In each pole of a 200 A breaker, a conductor joins the incoming cable's lug to the fixed contact. There are two per breaker, 120,000 a year.

Take the lug's M6 bolt as datum, with the strap running toward the contact. The lug is 24 mm long, sits on top, is bolted from below, and has a groove to be made to the strap's width so that it can't turn. The contact tip, 6 × 10 × 2 mm, is brazed on top, centred 46 mm from the bolt.

The strap lies on the floor of a moulded chamber 31.8 mm wide. At 15.5 mm from the bolt a barrier crosses overhead and leaves 3.6 mm of height. Beyond it an arc burns at each heavy switching, so no fastener may stand up there. The floor has 4.6 mm holes at 19.5 mm, 9 mm either side of the centreline, open to the back.

The barrier leaves 3.6 mm, so I use 3 mm copper, flat from end to end: pierced, tapped and blanked, then silvered for the lug joint.

The body is 24 × 65 mm. It ends 12 mm past the bolt, level with the lug, and 2 mm past the contact tip.

Screws come from behind into M4 threads in the copper itself, so nothing stands up in the arc's way. In a 24 mm strap those threads would have only 1 mm of copper beside them. Two ears widen it to 31 mm there and make that 4.5 mm, still within the chamber.

Between lug and contact, the threads are also the narrowest place for the current: (31 − 8) × 3 = 69 mm², or 2.9 A/mm² at 200 A. The lug's hole is 6.6 mm, plain, for its bolt.

The model, in build123d:

```python
"""Line strap. y runs from the breaker's load end: the lug's bolt is at y = 146, the contact's centre at y = 100. The underside is z = 0."""

from build123d import *

CU = 3
STRAP_W = 24
LUG_L = 24
LUG_Y = 146
EAR_W = 31
EAR_L = 14
EAR_PITCH = 18
LINE_EAR_Y = 126.5
PIVOT_Y = 64
ARM_REACH = 36
TIP_L = 10
start = PIVOT_Y + ARM_REACH - TIP_L / 2 - 2
end = LUG_Y + LUG_L / 2
holes = {LUG_Y: 6.6}
ear_y = LINE_EAR_Y

with BuildPart() as part:
    with BuildSketch():
        with Locations((0, (start + end) / 2)):
            RectangleRounded(STRAP_W, end - start, 2)
        if ear_y:
            with Locations((0, ear_y)):
                RectangleRounded(EAR_W, EAR_L, 2)
                with GridLocations(EAR_PITCH, 0, 2, 1):
                    Circle(2, mode=Mode.SUBTRACT)
        for y, d in holes.items():
            with Locations((0, y)):
                Circle(d / 2, mode=Mode.SUBTRACT)
    extrude(amount=CU)

result = part.part
```
